The operator's panel of a transfer cart closes the front of a control box, in a side recess 650 mm wide whose top is 232 mm above the box's underside. The box is 635.4 mm wide, and its floor and lid end 5 mm behind the panel's outer face; M5 threads in its side walls lie 20 mm behind that face, 30 and 180 mm up. Two M6 lugs on the frame, 265 mm each side of the middle and 220 up, lock the box in. The panel carries a stop switch and a gauge in 52.3 mm holes, and a lamp, reset button, key switch, pendant socket and upright 28 x 140 mm antenna in 22.3 mm holes. The stop is struck by hand, often with gloves. Volume is 100 a year.

I fold it from 1.9 mm DC01 sheet: a face 640 mm wide and 230 high, with a 32 mm return at each side. The returns lap the box with 0.4 mm of room each, before paint, and take its four side screws. That leaves 5 mm to each edge of the recess.

The main devices stand in one row, 105 mm up and 137 apart, so that a gloved hand finds one at a time. The stop comes first, 79 mm from the edge, where return and lock screw hold the sheet. If a blow bends it, the face meets the box's floor and lid after about 3 mm, so thicker sheet isn't needed.

Reset sits between lamp and key switch. The pendant socket is lower, 30 mm up, so that its cable hangs clear of the row. The antenna stands at the far end from the stop. A laser cuts every hole before folding.

CAD program (build123d, mm):

```python
"""Control panel. Its face lies on y = 0, and z counts from the ground, 100 below the box's underside."""

from build123d import *

T2 = 1.9
R2 = 2
FREE = {3: 3.4, 4: 4.5, 5: 5.5, 6: 6.6, 8: 9, 10: 11, 12: 13.5, 16: 17.5}  # clearance holes, ISO 273 medium
WIDTH = 2000
SKIRT_TOP = 330
RECESS_LEFT = -570
RECESS_RIGHT = 80
RECESS_DEPTH = 30
PANEL_X, PANEL_Y = (RECESS_LEFT + RECESS_RIGHT) / 2, -WIDTH / 2 + RECESS_DEPTH
PANEL_W, PANEL_FOOT, PANEL_RETURN = 640, 100, 32
CONTROL_Z = 205
LEGEND_X = [-486 + 137 * k for k in range(4)]
STOP_AT, GAUGE_AT, BUZZER_AT, KEY_AT = [(x, CONTROL_Z) for x in LEGEND_X]
RESET_AT, PENDANT_AT = (-138, CONTROL_Z), (-312, 130)
ANTENNA_AT = (45, CONTROL_Z)
SMALL_NECK, LARGE_NECK, NECK_PLAY = 22, 52, 0.3  # mounting holes of 22.3, IEC 60947-5-1, and of 52 mm gauges
PANEL_SCREW_Y = PANEL_Y + 20
PANEL_SCREW_Z = (130, 280)
LOCK_X = (-510, 20)
LOCK_Z = 320
Z = Vector(0, 0, 1)


def folded(plane, points, thickness, radius):
    """The section of a bent sheet whose middle runs through the points."""
    with BuildSketch(plane) as sketch:
        with BuildLine():
            FilletPolyline(*points, radius=radius + thickness / 2)
        trace(line_width=thickness)
    return sketch.sketch


def rounds(points, diameter, plane=Plane.XY):
    """Circles of one size, for holes and bosses."""
    with BuildSketch(plane) as sketch:
        with Locations(*points):
            Circle(diameter / 2)
    return sketch.sketch


def through(points, diameter, plane=Plane.XY, reach=60):
    """Drills through the piece that is being built."""
    extrude(rounds(points, diameter, plane), amount=reach, both=True, mode=Mode.SUBTRACT)


side = (PANEL_W - T2) / 2
with BuildPart() as panel:
    extrude(folded(Plane.XY.offset(PANEL_FOOT), [(-side, PANEL_RETURN), (-side, T2 / 2), (side, T2 / 2), (side, PANEL_RETURN)], T2, R2), amount=SKIRT_TOP - PANEL_FOOT, dir=Z)
    through([(x - PANEL_X, z) for x, z in (STOP_AT, GAUGE_AT)], LARGE_NECK + NECK_PLAY, Plane.XZ)
    through([(x - PANEL_X, z) for x, z in (BUZZER_AT, RESET_AT, KEY_AT, PENDANT_AT, ANTENNA_AT)], SMALL_NECK + NECK_PLAY, Plane.XZ)
    through([(x - PANEL_X, LOCK_Z) for x in LOCK_X], FREE[6], Plane.XZ)
    through([(PANEL_SCREW_Y - PANEL_Y, z) for z in PANEL_SCREW_Z], FREE[5], Plane.YZ, PANEL_W)

result = panel.part
```
